- Closes the top of a wafer gripper's housing; taken off to repair the drive and to reach the wrist screws.
- Datum: wrist axis; y forwards; heights from the ledge that the lid lies on.
- Opening above the ledge: sides at x = ±73.8, front at y = 82.8, rear an arc of R108.8 about (0, 89). Corner radii 3.8 front, 20.8 rear. The wall's top is 1 mm above the ledge.
- Six M2.5 threads: (±69.6, 78.6), (±69.6, 21.4), (±27, −12.1).
- The front wall, y = 81 to 84, has a slot 8 mm wide on the centre line, open at the top. A moving arm fills it from 8 mm below the ledge downwards; cover the rest without touching the arm.
- Two 2.9 mm light pipes at (44, 41) and (44, 46.5).
- The tallest piece inside ends 0.6 mm under the ledge.
- 200 a year, clean room.

With 0.6 mm of air over the tallest piece, the lid can have no ribs there. It is a flat 1 mm sheet that lies flush in the rebate, cut 0.3 mm small all round to allow for laser-cut edges.

The slot over the arm is closed by a tab, 7 mm wide, folded down from the front edge. It reaches 7 mm below the ledge and so stays 1 mm above the arm. Its outer face lies 0.3 mm behind the wall's. Reliefs 1.2 mm wide on both sides keep the bend from tearing into the flat.

5052-H32 takes this fold at an inner radius equal to its thickness; 6061-T6 would be likely to crack. The holes are 2.9 mm for the M2.5 screws and 3.2 mm for the light pipes. Nickel plating finishes it.

The model, in build123d:

```python
"""Lid."""

import math
from build123d import *

CUT_PLAY = 0.3
BLADE_W = 150
REAR_Y, REAR_R, REAR_CORNER_R = -27, 110, 22
SIDE_SCREW_Y = 21.4
HOUSING_H, WALL, FRONT_Y, OUTER_R = 23, 3, 84, 5
SETBACK = 6  # of the rear wall from the rear edge of the housing's floor
REAR_LUG_X = 27
LID_T, RIM, LID_HOLE_D, LID_SCREW_INSET = 1, 1.2, 2.9, 5.4
ARM_ROOM, TAB_W, TAB_SETBACK, RELIEF = 1, 7, 0.3, 1.2  # round the pusher's arm in the front wall
AXIS_Z = 11
ARM_H = 6
LAMPS = [(44, 41), (44, 46.5)]
PIPE_HOLE_D = 3.2
SIDE_X = BLADE_W / 2
REAR_CENTRE = (0, REAR_Y + REAR_R)
ARM_Z = (AXIS_Z - ARM_H / 2, AXIS_Z + ARM_H / 2)
LID_Z = HOUSING_H - LID_T
TAB_Z = ARM_Z[1] + ARM_ROOM


def both(points):
    """Points and their mirror images across the centre line."""
    return [(side * x, y) for x, y in points for side in (1, -1)]


def on_rear_arc(x, inset=0, setback=0):
    return (x, REAR_CENTRE[1] + setback - math.sqrt((REAR_R - inset) ** 2 - x**2))


LID_SCREWS = both([*[(SIDE_X - LID_SCREW_INSET, y) for y in (FRONT_Y - LID_SCREW_INSET, SIDE_SCREW_Y)], on_rear_arc(REAR_LUG_X, LID_SCREW_INSET, SETBACK)])


def corners(builder, points):
    """The vertices of a sketch that lie nearest to the points."""
    return [builder.vertices().sort_by_distance((x, y, 0))[0] for x, y in points]


def plan(front, setback=0):
    """The rounded rear end and the parallel sides, closed by the corners of the right half of a front."""
    corner = on_rear_arc(SIDE_X, 0, setback)
    with BuildSketch() as sketch:
        with BuildLine():
            Polyline(corner, *front, *[(-x, y) for x, y in reversed(front) if x], (-corner[0], corner[1]))
            ThreePointArc((-corner[0], corner[1]), (0, REAR_Y + setback), corner)
        make_face()
        fillet(corners(sketch, both([corner])), REAR_CORNER_R)
    return sketch.sketch


def housing_outline(setback=SETBACK, inset=0):
    """The outside of the housing's wall, or a line inset from it."""
    front = [(SIDE_X, FRONT_Y)]
    with BuildSketch() as sketch:
        add(plan(front, setback))
        fillet(corners(sketch, both(front)), OUTER_R)
        if inset:
            offset(amount=-inset)
    return sketch.sketch


TAB_ROOT = FRONT_Y - TAB_SETBACK - 2 * LID_T


def lid_outline():
    """The lid's flat part, notched for the tab and its reliefs."""
    with BuildSketch() as sketch:
        add(housing_outline(inset=RIM + CUT_PLAY))
        with Locations((0, TAB_ROOT - RELIEF)):
            Rectangle(TAB_W + 2 * RELIEF, WALL, align=(Align.CENTER, Align.MIN), mode=Mode.SUBTRACT)
            Rectangle(TAB_W, RELIEF, align=(Align.CENTER, Align.MIN))
        with Locations(*LID_SCREWS):
            Circle(LID_HOLE_D / 2, mode=Mode.SUBTRACT)
        with Locations(*LAMPS):
            Circle(PIPE_HOLE_D / 2, mode=Mode.SUBTRACT)
    return sketch.sketch


def bent_leg(root, t, drop):
    """Section of a sheet, lying on v = 0, that bends down from u = root with an inner radius of t."""
    with BuildSketch() as sketch:
        with Locations((root, -t)):
            Circle(2 * t)
            Circle(t, mode=Mode.SUBTRACT)
            Rectangle(2 * t, 2 * t, align=Align.MIN, mode=Mode.INTERSECT)
        with Locations((root + t, -t)):
            Rectangle(t, drop - t, align=(Align.MIN, Align.MAX))
    return sketch.sketch


with BuildPart() as lid:
    extrude(lid_outline(), amount=LID_T, dir=(0, 0, 1))
    with BuildSketch(Plane.YZ):  # the tab closes the slot over the pusher's arm
        add(bent_leg(TAB_ROOT, LID_T, LID_Z - TAB_Z))
    extrude(amount=TAB_W / 2, both=True)

result = lid.part
```
